Where a piston rod meets the end plate of a slide, the joint must push and pull firmly yet let the rod sit slightly off line, since a separate guide steers the table. The plate has a slot open at the bottom, 8 mm wide through its rear 4 mm and 12 mm wide through its front 4 mm; the 5.96 mm rod stops 0.5 mm behind the plate and has an M3 thread in its end. Each joint carries 79 N of thrust and about 200 N at the stops, nothing may stand out from the plate's front face, and 12,000 are needed a year.

A spool does this without a ball joint. Its 7.4 mm neck lies in the 8 mm slot with 0.3 mm of float each way, and two 11.2 mm flanges push and pull on the 4 mm of metal between them. The neck is 4.15 mm long, so end play is 0.15 mm: enough to slide sideways, too little to knock.

The rear flange is 1.5 mm thick, with a 6 mm pilot 1 mm deep that centres the rod. The front one is 3.55 mm, which makes room for the countersunk head of an M3 screw. At 9.2 mm overall the spool stays 0.3 mm behind the plate's face.

The stops add at most 200 / 5.0 = 40 MPa to the screw's tightening stress. The spool rubs and sits in open air, so it is turned from 303 stainless bar and passivated.

The model, in build123d:

```python
"""Floating bushing. A spool on the rod's end: it floats sideways in the end plate's fork, and pushes and pulls with its flanges.

The rear flange's outer face lies at z = 0, and z points to the plate's front.
"""

from math import radians, tan
from build123d import *

DRILL_POINT = 140
EDGE, FINE_EDGE = 0.3, 0.1  # chamfers on mouths and outer edges
ROD_D = 6
SEAT_D = 13
FORK_W = 8
FORK_T = 4
BUSHING_D, BUSHING_L, BUSHING_FLANGE_T, BUSHING_PILOT = 11.2, 9.2, 1.5, 1
BUSHING_FLOAT, BUSHING_END_PLAY = 0.3, 0.15
BUSHING_HOLE = 3.2
BUSHING_SINK_D = 6.72
DOWN = (0, 0, -1)


def half_section(points):
    """Half the section of a round piece, from (diameter, z) corners."""
    with BuildSketch(Plane.XZ) as section:
        with BuildLine():
            Polyline([(d / 2, z) for d, z in points], close=True)
        make_face()
    return section.sketch


def point_length(d, angle=DRILL_POINT):
    return d / 2 * tan(radians(90 - angle / 2))


def stepped_hole(*steps, mouth=EDGE, point=DRILL_POINT):
    """A hole below z = 0 of (diameter, depth) steps, with a chamfered mouth and a drill's point."""
    first = steps[0][0]
    corners, top = [(0, 0), *([(first + 2 * mouth, 0)] if mouth else [])], mouth
    for d, depth in steps:
        if depth > top:
            corners += [(d, -top), (d, -depth)]
            top = depth
    with BuildPart() as hole:
        revolve(half_section([*corners, (0, -top - point_length(corners[-1][0], point))]), Axis.Z)
    return hole.part


def cut_holes(hole, facing, places):
    """Sinks the hole into the piece being built, at places on a face that looks toward facing."""
    with Locations(*[Plane(place, z_dir=facing).location for place in places]):
        add(hole, mode=Mode.SUBTRACT)


def land(d, z0, z1, edge=EDGE):
    """A diameter from z0 to z1, chamfered at both ends."""
    return [(d - 2 * edge, z0), (d, z0 + edge), (d, z1 - edge), (d - 2 * edge, z1)]


def ring_groove(root_d, at, width):
    return half_section([(root_d, at), (SEAT_D, at), (SEAT_D, at + width), (root_d, at + width)])


with BuildPart() as bushing:
    revolve(half_section([(0, 0), *land(BUSHING_D, 0, BUSHING_L), (0, BUSHING_L)]), Axis.Z)
    revolve(ring_groove(FORK_W - 2 * BUSHING_FLOAT, BUSHING_FLANGE_T, FORK_T + BUSHING_END_PLAY), Axis.Z, mode=Mode.SUBTRACT)
    with Locations((0, 0, BUSHING_L)):
        CounterSinkHole(BUSHING_HOLE / 2, BUSHING_SINK_D / 2, counter_sink_angle=90)
    cut_holes(stepped_hole((ROD_D, BUSHING_PILOT), mouth=FINE_EDGE, point=180), DOWN, [(0, 0, 0)])

result = bushing.part
```
